- Keeps feet away from the blades of a robotic mower, yet lets standing grass in. It rides with the cutter.
- Datum: the underside of the motor's base plate, and the cutter's axis.
- Blades: sweep a 122.5 mm radius, lower faces 20.6 mm below the datum. Screw heads under them reach 24.6 below. Nuts on top come up to 12.6 below, and the screws' ends stand out of them to 10.6 below, out to 90 mm radius.
- Fixing: four 4.2 mm screws on a 90 mm circle. Four others between them hold the base plate and must stay in when the guard comes off. Motor screws fill the middle out to 23 mm radius.
- Above: a 104 mm flange. At the highest setting the mower's belly is 23 mm over the datum, but only 3.4 mm from 68 mm behind the axis rearward.
- Hits roots and kerbs with 15.5 kg behind it at 0.34 m/s, and must not touch the blades.
- Wet grass, sun from the side; 8,000 guards a year.

Polypropylene bends and comes back where a harder plastic would chip, and wet grass doesn't attack it. Sun makes the plain grade brittle, so the guard needs a black one that is stabilised against ultraviolet light. The guard is a shallow dish, 3.5 mm thick, with its rim 8 mm outside the blades.

The rim ends 25.6 mm below the datum, lower than every screw head. It is cut into 36 teeth, with gaps 12 mm wide at the tips and 8 at the top. Grass enters there and a shoe doesn't.

A soft dish could fold into the blades when it meets a root, so it is braced on both faces. Above, a rib runs down every tooth, and every third one continues inward to an 18 mm high collar that surrounds the motor's flange with 1.5 mm to spare. From 66 mm behind the axis rearward, all of them stay within 1 mm of the datum, because the belly is so close. Below, sixteen radial ribs end 4 mm above the ends of the blade screws.

A 50 mm hole clears the motor's screws, and 9.2 mm holes pass the heads of the base plate's screws.

CAD program (FreeCAD, mm):

```python
"""Comb guard, about the cutter's axis, with x forward. z is the height over the ground at the middle setting; the datum, the base plate's underside, lies at BASE_Z = 65.6."""

import math
import FreeCAD as App
import Part
from FreeCAD import Vector

CUTTER_X = 110
SUMP_X = 42
MOTOR_Z = 69
MOTOR_PCD = 38
BASE_T = 3
CUP_SCREW_R = 45
BASE_GASKET_SQUEEZED = 0.4
BASE_Z = MOTOR_Z - BASE_GASKET_SQUEEZED - BASE_T
BASE_SCREWS_AT, GUARD_SCREWS_AT = 45, 0  # degrees, four each
GUARD_R, GUARD_T, GUARD_TEETH, GUARD_EDGE_Z, GUARD_TOOTH_Z = 134, 3.5, 36, 52, 40
GUARD_RIBS, GUARD_RIB_T, GUARD_RIB_Z, GUARD_COLLAR_R, GUARD_COLLAR_H = 16, 3, 59, 55, 18  # ribs under and on it keep a root or kerb from bending it into the blades


def tan(degrees):
    return math.tan(math.radians(degrees))


def outline(view):
    """The face of a side view of (x, z, corner radius), at y = 0."""
    spots, corners, edges = [Vector(x, 0, z) for x, z, _ in view], [], []
    for k, spot in enumerate(spots):
        come = (spot - spots[k - 1]).normalize()
        go = (spots[(k + 1) % len(spots)] - spot).normalize()
        turn = math.atan2(-come.cross(go).y, come.dot(go))
        inward = Vector(0, -1, 0).cross(come + go).normalize()
        r = view[k][2]
        reach = r * math.tan(abs(turn) / 2)
        corners.append((spot - come * reach, spot + inward * math.copysign(r / math.cos(turn / 2) - r, turn), spot + go * reach, r))
    for (start, middle, end, r), following in zip(corners, corners[1:] + corners[:1]):
        if r:
            edges.append(Part.Arc(start, middle, end).toShape())
        edges.append(Part.LineSegment(end, following[0]).toShape())
    return Part.Face(Part.Wire(edges))


def rib(x0, x1, z0, z1, t):
    """A drafted rib along x from x0 to x1, t thick at its root z0."""
    sections = []
    for z, inset in ((z0, 0), (z1, abs(z1 - z0) * tan(0.6))):
        a, b, y = x0 + inset, x1 - inset, t / 2 - inset
        sections.append(Part.makePolygon([Vector(a, -y, z), Vector(b, -y, z), Vector(b, y, z), Vector(a, y, z), Vector(a, -y, z)]))
    return Part.makeLoft(sections, True, True)


def turned(profile):
    """A profile of (radius, z) or (radius, z, corner radius) revolved about the z axis."""
    return outline([(*p, 0)[:3] for p in profile]).revolve(Vector(0, 0, 0), Vector(0, 0, 1), 360)


def across(view, y0, y1):
    """A side view of (x, z, corner radius) carried from y0 to y1."""
    return outline(view).translated(Vector(0, y0, 0)).extrude(Vector(0, y1 - y0, 0))


def around(shape, count, start=0):
    return [shape.rotated(Vector(0, 0, 0), Vector(0, 0, 1), start + 360 * k / count) for k in range(count)]


def guard_body(inset, z0):
    top = BASE_Z - inset
    return turned([(0, z0), (GUARD_R - inset + (GUARD_TOOTH_Z - z0) * tan(3), z0), (GUARD_R - 1 - inset, top - 9 + inset * 0.2, 6 - inset), (GUARD_R - 22 - inset * 0.2, top, 20), (0, top)])


def guard_gaps():
    gap = [(-6, GUARD_TOOTH_Z - 1, 0), (6, GUARD_TOOTH_Z - 1, 0), (4, GUARD_EDGE_Z, 2), (-4, GUARD_EDGE_Z, 2)]
    return around(across(gap, GUARD_R - 6, GUARD_R + 2), GUARD_TEETH, 180 / GUARD_TEETH)


def guard_bracing():
    """A collar round the motor's base, and a rib down each tooth. Every third runs in to the collar; all stay low where they would rise into the sump, the low rear part of the mower's belly."""
    top, r, t = BASE_Z + GUARD_COLLAR_H, GUARD_COLLAR_R, GUARD_RIB_T / 2
    collar = turned([(r - t, BASE_Z - 1), (r + t, BASE_Z - 1), (r + t - 0.3, top), (r - t + 0.3, top)])
    tooth = [(GUARD_R + 3, BASE_Z + 0.5, 8), (GUARD_R + 4, GUARD_TOOTH_Z, 0), (GUARD_R - 2, GUARD_TOOTH_Z, 0), (GUARD_R - 3, BASE_Z - 10, 0), (GUARD_R - 22, BASE_Z - 2, 0)]
    webs = [[(r, BASE_Z - 1, 0), (r, top - 0.5, 0), (r + 25, top - 0.5, 0), *tooth], *[[(GUARD_R - 40, BASE_Z - 1, 0), (GUARD_R - 40, BASE_Z + 0.5, 0), *tooth]] * 2]
    blade = rib(r - 5, GUARD_R + 9, GUARD_TOOTH_Z, top, GUARD_RIB_T + 0.3)
    sump = across([(-150, BASE_Z + 1, 0), (SUMP_X + 2 - CUTTER_X, BASE_Z + 1, 0), (SUMP_X + 5 - CUTTER_X, top + 1, 0), (-150, top + 1, 0)], -150, 150)
    return [collar, *(shape.cut(sump) for k, web in enumerate(webs) for shape in around(across(web, -5, 5).common(blade), GUARD_TEETH // 3, 360 * k / GUARD_TEETH))]


def hole(r, x=0):
    return Part.makeCylinder(r, 50, Vector(x, 0, GUARD_TOOTH_Z - 1))


guard = guard_body(0, GUARD_TOOTH_Z).multiFuse(guard_bracing()).removeSplitter()
# the hollow's seam lies under a rib
hollow = guard_body(GUARD_T, GUARD_TOOTH_Z - 1).rotated(Vector(0, 0, 0), Vector(0, 0, 1), 180 / GUARD_RIBS)
guard = guard.cut(hollow)
under_rib = rib(MOTOR_PCD / 2, GUARD_R, BASE_Z - 1, GUARD_RIB_Z, GUARD_RIB_T)
guard = guard.multiFuse([shape.common(guard_body(1, 0)) for shape in around(under_rib, GUARD_RIBS, 180 / GUARD_RIBS)]).removeSplitter()
guard = guard.cut(guard_gaps())
guard = guard.cut([
    hole(MOTOR_PCD / 2 + 6),
    *around(hole(2.3, CUP_SCREW_R), 4, GUARD_SCREWS_AT),
    *around(hole(4.6, CUP_SCREW_R), 4, BASE_SCREWS_AT),  # the base's screws stay in when the guard comes off
])

result = guard.removeSplitter()
Part.show(result)
```
